Under the chin of a toy quadcopter hangs a small forward-looking camera, and it needs a case. The datum is the chin's flat underside, midway between the two fixing screws.

- Screws: 1.4 mm, from above, 6.9 mm to either side; they reach 4 mm below the chin. Round each hole the chin has a recess, 3.3 mm across and 0.8 mm deep.
- Cable: flat, 6 mm wide, rising from the camera's top edge. The chin's slot for it runs from 0.6 mm behind the datum to 4.9 mm ahead, and its front end is 13.5 mm wide.
- Camera: block 8 x 8 x 2.6 mm, glued by its back. The lens barrel is 5.2 mm across and ends 5.6 mm from the back.
- The belly's front wall stands 4 mm behind the datum.
- Two screws of the craft's shells are driven from below, after the case is on, through 3.2 mm holes in the chin. They are 11.4 mm to either side and 0.4 mm ahead of the datum; leave them open.
- The ground is 26 mm below; stay 10 mm clear of it.

The craft gets dropped from 0.85 m. 100,000 a year.

Open at the top and closed by the chin, the case is a plain ABS box, 18.6 mm wide, 8.4 mm deep and 12.5 mm high. That leaves 13.5 mm to the ground. Its rear face is 2.1 mm behind the screws, clear of the belly. Its sides stop 0.5 mm short of the holes for the shells' screws. It is injection moulded with 1.2 mm walls drafted by 0.6 degrees. Only the lens opening needs a side slide.

The camera's back is glued to the rear wall, and the block sits just above the floor. Its axis is then 7.2 mm below the chin, with 3.2 mm above the block for the cable to leave.

The lens opening flares from 5.7 mm inside to 6.2 mm outside, so it clears the barrel and widens with the view.

Two 3 mm bosses with 1.1 mm pilots merge into the rear corners, beside the camera. They stand 0.8 mm above the rim and enter the chin's recesses, so a knock is taken by the bosses as well as the screws.

The model, in build123d:

```python
"""Camera housing, placed as on the craft: z is the height above the ground, and the nose points to -y.
The brief's datum is at (0, -41.6, 26)."""

import math
from build123d import *

STOUT = 1.2
CHIN = 26
SCREW_LONG = 6
PILOT = 1.1
SPIGOT = 0.8
CAMERA_Y, CAMERA_WIDE, CAMERA_DEEP, CAMERA_FLOOR = -43.7, 18.6, 8.4, 13.5
CAMERA_SCREW = (6.9, -41.6)
CAMERA_SEAT = 28
LENS_Z = 18.8


def tan(degrees):
    return math.tan(math.radians(degrees))


def both(x, y):
    return [(x, y), (-x, y)]


def pins(spots, d, z0, z1, draft=0.0):
    """Round posts or holes, d across at z0, that narrow toward z1, or widen if the draft is negative."""
    end = d - 2 * abs(z1 - z0) * tan(draft)
    low, high = (d, end) if z1 > z0 else (end, d)
    base = lambda x, y: Plane((x, y, min(z0, z1)))
    return [Solid.make_cone(low / 2, high / 2, abs(z1 - z0), base(*p)) if draft else Solid.make_cylinder(d / 2, abs(z1 - z0), base(*p)) for p in spots]


def camera_box(t):
    with BuildPart() as box:
        with BuildSketch(Plane.XY.offset(CHIN)):
            with Locations((0, CAMERA_Y)):
                RectangleRounded(CAMERA_WIDE - 2 * t, CAMERA_DEEP - 2 * t, 1.8 - t)
        extrude(amount=CAMERA_FLOOR + t - CHIN, taper=0.6)
        if t == 0:
            fillet(box.edges().group_by(Axis.Z)[0], 0.8)
    return box.part


def lens_opening():
    return Solid.make_cone(2.8, 3.4, 3, Plane((0, CAMERA_Y - CAMERA_DEEP / 2 + 1.5, LENS_Z), z_dir=(0, -1, 0)))


bosses = both(*CAMERA_SCREW)
with BuildPart() as housing:
    add(camera_box(0))
    add(camera_box(STOUT), mode=Mode.SUBTRACT)
    add(pins(bosses, 3, CHIN + SPIGOT, CAMERA_FLOOR + STOUT / 2, -0.6))
    add(pins(bosses, PILOT, CHIN + 1, CAMERA_SEAT - SCREW_LONG - 0.6), mode=Mode.SUBTRACT)
    add(lens_opening(), mode=Mode.SUBTRACT)

result = housing.part
```
